Three stainless levelling screws, M8 x 0.75, lift the cast body of a surveying instrument. Please design the threaded insert that joins screw and body.

Take the underside of the body's lobe as zero, up as positive, with the screw at mid travel. The lobe has a 13 mm bore through its 20 mm height, and an M3 set screw points at the bore from the side, at +6. The body rests on your part.

Travel is 5 mm each way, and your part makes both stops. Below is the floor of the hand knob's well, at -12.5; the well is 16.6 mm wide. Above is a 9 mm washer on the screw's end, underside at +13, with an 8 mm screw head on it. A cap, 13 mm wide with an 11 mm bore, closes the top. It is no wider than the lobe's bore, so it rests on your part at +20, level with the lobe's top, and is held by your part up to +24.

The load is 55 N. The thread must turn smoothly for years. We need 4,500 a year.

Brass runs well on a stainless screw, where steel on steel could gall, and it turns cleanly. The seat and the fine thread are cut in one holding, so the screw stands square in the body.

A 16 mm flange under the lobe carries the body and still enters the knob's 16.6 mm well. It ends at -7.5, so it meets the well's floor after exactly 5 mm. The thread runs from there to +8, 15.5 mm in all. Above it the bore opens to 9.4 mm for the washer, and the shoulder at +8 meets the washer after 5 mm the other way.

The barrel is 12.96 mm in the 13 mm bore, a gap that suits retaining compound. The set screw lands at +6, beside the thread, where the wall is still 2.5 mm thick.

The top is knurled to 11.06 mm, so the cap presses on.

The part in build123d (millimetres):

```python
"""Footscrew nut. The lobe's underside, the brief's zero, lies at z = 34 (BODY_Z); z points up."""

import math
from collections import namedtuple
from build123d import *

Via = namedtuple("Via", "u v")  # in an outline: the point that an arc passes through
CUT = Mode.SUBTRACT
PITCH = {2: 0.4, 2.5: 0.45, 3: 0.5, 4: 0.7, 5: 0.8}  # ISO metric coarse
FOOT_TRAVEL = 5
BODY_Z = 34
BODY_TOP = 54
FOOT_THREAD = 8
FOOT_TOP = 47
NUT_KNURL_D = 11.06
FOOT_NUT = ([(15.4, 26.5), (16, 26.8), (16, BODY_Z), (12.96, BODY_Z), (12.96, 53), (12.4, BODY_TOP), (NUT_KNURL_D, BODY_TOP), (NUT_KNURL_D, 57.5), (10.7, 58)],
            [(FOOT_THREAD, 26.5), (FOOT_THREAD, FOOT_TOP - FOOT_TRAVEL), (9.4, FOOT_TOP - FOOT_TRAVEL), (9.4, 58)])


def outline(points, plane=Plane.XY, inset=0):
    """A sketch through (u, v) corners. A third number rounds the corner, a Via bends the side into an arc."""
    with BuildSketch() as sketch:
        with BuildLine():
            for before, point, after in zip(points[-1:] + points, points, points[1:] + points[:1]):
                if isinstance(point, Via):
                    ThreePointArc(before[:2], tuple(point), after[:2])
                elif not isinstance(after, Via):
                    Line(point[:2], after[:2])
        make_face()
        for u, v, radius in [p for p in points if len(p) == 3]:
            fillet(sketch.vertices().sort_by_distance((u, v, 0))[0], radius)
        if inset:
            offset(amount=-inset, kind=Kind.INTERSECTION)
    return plane * sketch.sketch


def rod(at, way, d, length, draft=0):
    """A round feature that narrows by its draft on the way."""
    plane = Plane(at, z_dir=way)
    return Solid.make_cone(d / 2, d / 2 - length * math.tan(math.radians(draft)), length, plane) if draft else Solid.make_cylinder(d / 2, length, plane)


def spin(outside, inside=(), mode=Mode.ADD):
    """Revolves an outside and an inside profile, each of (diameter, z) from the bottom up."""
    low, high, inside = outside[0][1], outside[-1][1], list(inside)
    inside = [(0, low)] * (not inside or inside[0][1] > low) + inside + [(0, high)] * (not inside or inside[-1][1] < high)
    revolve(outline([(d / 2, z) for d, z in outside + inside[::-1]], Plane.XZ), Axis.Z, mode=mode)


def tap_holes(taps):
    """Threads at their major diameter; a blind one is drilled two pitches deeper."""
    add([rod(Vector(t.at) - Vector(t.way) * 0.2, t.way, t.d, t.depth + 0.2) for t in taps], mode=CUT)
    if blind := [t for t in taps if not t.through]:
        add([rod(t.at, t.way, t.d - PITCH[t.d], t.depth + 2 * PITCH[t.d]) for t in blind], mode=CUT)


profile = FOOT_NUT
taps = ()

with BuildPart() as piece:
    spin(*profile)
    if taps:
        tap_holes(taps)

result = piece.part
```
